A gear motor hangs by its shaft on a wheel axle that has its own bearings. Your part stops the motor from turning, and must not force it out of line.

Datum: midway between two screw posts, at their tops; x across, y toward the wheel, z up. The posts are at x ±12, take 2.9 mm screws and are 6 mm across. The motor is 12 wide and 10 high, its axis at z 15, and runs from y -15 to y 9. A 10 mm collar on the axle turns in front of it, from y 10.1 to 15.4, and a fixed wall stands at y 15.8. A foam pad, 8 × 14 × 2, lies on the motor at y -6 and wants 0.6 mm of squeeze. A like pad under the motor, squeezed as much, pushes back; it lies on a fixed cradle about 12 mm wide, whose top is at z 8.6. Two leads leave terminals at the motor's rear, at axis height.

Stall torque is 0.14 N·m, in both directions. Make 60,000 a year.

Only torque has to be held, so the part is a loose hood. Its channel is 12.7 mm wide at the roof, which leaves at least 0.35 mm each side of the motor. At stall the motor turns about 5°, until two opposite corners meet the walls. One then lies 8.9 mm higher than the other, so each presses with 0.14 / 0.0089 = 16 N. Walls of 2.4 mm ABS take that easily.

The roof's underside is at z 21.4, which gives the pad its 0.6 mm squeeze and keeps the motor from rattling. The front is open, so the collar turns freely inside, and the hood stops just short of the wall. At the rear only a short lip hangs behind the motor's top edge. It stops the motor from sliding back and leaves the terminals and leads free.

Two feet 2.2 mm thick take the screws. The hood is injection-moulded, with drafted sides and an open underside, so one straight core forms the whole channel.

CAD program (CadQuery, mm):

```python
"""Motor clamp. A hood over gear motor and collar, standing on its two feet; its sides take the motor's torque, and y runs outward from the screws."""

import math
import cadquery as cq

RIB_DRAFT = 0.6
CLEAR = 3.3
WHEEL_R = 45
AXLE_Z = WHEEL_R
MOTOR_Y = 42
MOTOR_W = 12
MOTOR_H = 10
GEARBOX_L = 9
CAN_L = 15
BEARING_YS = (50, 60)
BEARING_LIP = 1.2
TOWER_Y = BEARING_YS[0] - BEARING_LIP
CLAMP_X, CLAMP_Y, CLAMP_Z, CLAMP_WALL, MOTOR_PLAY = 12, 33, 30, 2.4, 0.35
PAD_T = 2
PAD_SQUEEZE = 0.6


def tan(degrees):
    return math.tan(math.radians(degrees))


def rib(long, wide, tip, root, at=(0, 0), draft=RIB_DRAFT):
    """A drafted rib along z, long (x) by wide (y) at its tip."""
    grow = 2 * abs(root - tip) * tan(draft)
    return (
        cq.Workplane("XY", origin=(*at, root))
        .rect(long + grow, wide + grow)
        .workplane(offset=tip - root)
        .rect(long, wide)
        .loft(ruled=True)
    )


wide, high = MOTOR_W + 2 * MOTOR_PLAY, AXLE_Z + MOTOR_H / 2 + PAD_T - PAD_SQUEEZE - CLAMP_Z
start, end = MOTOR_Y - GEARBOX_L - CAN_L - MOTOR_PLAY - CLAMP_Y, TOWER_Y - 0.8 - CLAMP_Y

feet = cq.Workplane("XY").slot2D(2 * CLAMP_X + 8, 8).extrude(2.2)
screws = (
    cq.Workplane("XY")
    .pushPoints([(-CLAMP_X, 0), (CLAMP_X, 0)])
    .circle(CLEAR / 2)
    .extrude(5, both=True)
)

clamp = (
    rib(wide + 2 * CLAMP_WALL, end - start + 1.5, high + CLAMP_WALL, 0, (0, (start + end - 1.5) / 2))
    .union(feet)
    .cut(rib(wide, 40, high, -1, (0, start + 20)))
    .cut(rib(wide, 10, high - 3.2, -1, (0, start)))  # leaves a lip behind the motor
    .cut(screws)
)

result = clamp
```
